On top of a robot's elbow housing, hoses and air lines arrive from the arm and continue to the gripper. Give them a place to lie and hold the hose's first bracket.

Datum: roll axis, above the elbow; x forward, y left, z up. The housing offers two cast pads with their tops at z 152, at x −190 and x 150, each flat over about 29 by 85, long side across, centred on y 0. There is enough metal below for threads.

The hose bracket stands at x 400, y 166, on a foot of 20 by 102, long side across. Its two M8 screws are 84 apart across the robot, with nuts below. When the arm whips round, the hose pulls there with up to 200 N. The lines lie loose and mustn't slide off sideways. Hands reach in to lay them. 300 a year.

The bracket stands 250 ahead of the front pad, so the shelf is a cantilever there. A flat 5 mm sheet, 283 wide, would sag 1.7 mm under 200 N. With a lip of 34 folded up along each side, its second moment rises from 2,950 to 93,000 mm⁴ and this sag from bending drops to 0.05 mm. Some twist remains, because the bracket stands 166 to the side. The same lips keep the lines from sliding off.

So it is one piece of S235, laser-cut and folded twice, 665 long, from x −235 to 430. It reaches from y −55 to 228, which covers the pads on one side and the bracket on the other.

Two M10 screws go into each pad, 56 apart, so that the sideways pull of the hose can't rock the shelf. Two 9 mm holes at x 400 take the bracket.

The edges are deburred, for the hands, and it is painted.

The part in build123d (millimetres):

```python
"""Shelf. x and y are the brief's; z 0 is the underside, which lies on the pads at the brief's z 152."""

import math
from build123d import *

CLEAR = {3: 3.4, 4: 4.5, 5: 5.5, 6: 6.6, 8: 9, 10: 11, 12: 13.5, 16: 17.5, 24: 25}
CENTRE = (0, 0)
WAY = {"+X": (1, 0, 0), "-X": (-1, 0, 0), "+Y": (0, 1, 0), "-Y": (0, -1, 0), "+Z": (0, 0, 1), "-Z": (0, 0, -1)}
CUT = Mode.SUBTRACT


def grid(us, vs):
    return [(u, v) for u in us for v in vs]


def shifted(points, by):
    return [(p[0] + by[0], p[1] + by[1], *p[2:]) for p in points]


SHELF_SHEET = 5
SHELF = (-235, 430, -55, 228)
SHELF_SCREWS = grid((-190, 150), (-28, 28))
CLAMP_PITCH = 84


def point(side, level, at=CENTRE):
    return {"X": (level, at[0], at[1]), "Y": (at[0], level, at[1]), "Z": (at[0], at[1], level)}[side[-1]]


def facing(side, level, at=CENTRE):
    return Plane(point(side, level, at), x_dir=WAY["+Y" if side[-1] == "X" else "+X"], z_dir=WAY[side])


def linked(arcs, side, level):
    """A face from arcs (three points) and sharp corners (one point), joined by straight lines."""
    arcs = [[Vector(point(side, level, p)) for p in arc] for arc in arcs]
    edges = []
    for arc, following in zip(arcs, arcs[1:] + arcs[:1]):
        if len(arc) == 3:
            edges.append(Edge.make_three_point_arc(*arc))
        if (following[0] - arc[-1]).length > 1e-6:
            edges.append(Edge.make_line(arc[-1], following[0]))
    face = Face(Wire(edges))
    return face if face.normal_at().dot(Vector(WAY[side])) > 0 else Face(Wire([e.reversed() for e in reversed(edges)]))


def outline(corners, side="+Z", level=0):
    """A polygon of corners (u, v) or (u, v, radius)."""
    arcs = []
    for before, corner, after in zip(corners[-1:] + corners[:-1], corners, corners[1:] + corners[:1]):
        if len(corner) < 3 or not corner[2]:
            arcs.append([corner[:2]])
            continue
        at, r = Vector(corner[:2]), corner[2]
        a, b = (Vector(before[:2]) - at).normalized(), (Vector(after[:2]) - at).normalized()
        half = math.acos(a.dot(b)) / 2
        arcs.append([(p.X, p.Y) for p in (at + a * (r / math.tan(half)), at + (a + b).normalized() * (r / math.sin(half) - r), at + b * (r / math.tan(half)))])
    return linked(arcs, side, level)


def disc(d, side="+Z", level=0, at=CENTRE):
    return Face(Wire.make_circle(d / 2, facing(side, level, at)))


def pierce(points, d, thickness, side="+Z", level=0):
    extrude([disc(d, side, level, at) for at in points], thickness, mode=CUT)


def folded(path, thickness, radius):
    """The section of sheet bent to the left along its outer corners."""
    ways = [(Vector(b) - Vector(a)).normalized() for a, b in zip(path, path[1:])]
    lefts = [Vector(-w.Y, w.X) for w in ways]
    inner = [Vector(p) + (a + b) * (thickness / (1 + a.dot(b))) for p, a, b in zip(path, lefts[:1] + lefts, lefts + lefts[-1:])]
    bent = [0 < k < len(path) - 1 for k in range(len(path))]
    return [(*p, (radius + thickness) * b) for p, b in zip(path, bent)] + [(p.X, p.Y, radius * b) for p, b in zip(inner, bent)][::-1]


SHELF_LIP, SHELF_CLAMP = 34, (400, 166)
SHELF_PATH = [(SHELF[2], SHELF_LIP), (SHELF[2], 0), (SHELF[3], 0), (SHELF[3], SHELF_LIP)]
SHELF_CLAMP_SCREWS = shifted([(0, -CLAMP_PITCH / 2), (0, CLAMP_PITCH / 2)], SHELF_CLAMP)

with BuildPart() as shelf:
    extrude(outline(folded(SHELF_PATH, SHELF_SHEET, SHELF_SHEET), "+X", SHELF[0]), SHELF[1] - SHELF[0])
    pierce(SHELF_SCREWS, CLEAR[10], SHELF_SHEET)
    pierce(SHELF_CLAMP_SCREWS, CLEAR[8], SHELF_SHEET)

result = shelf.part
```
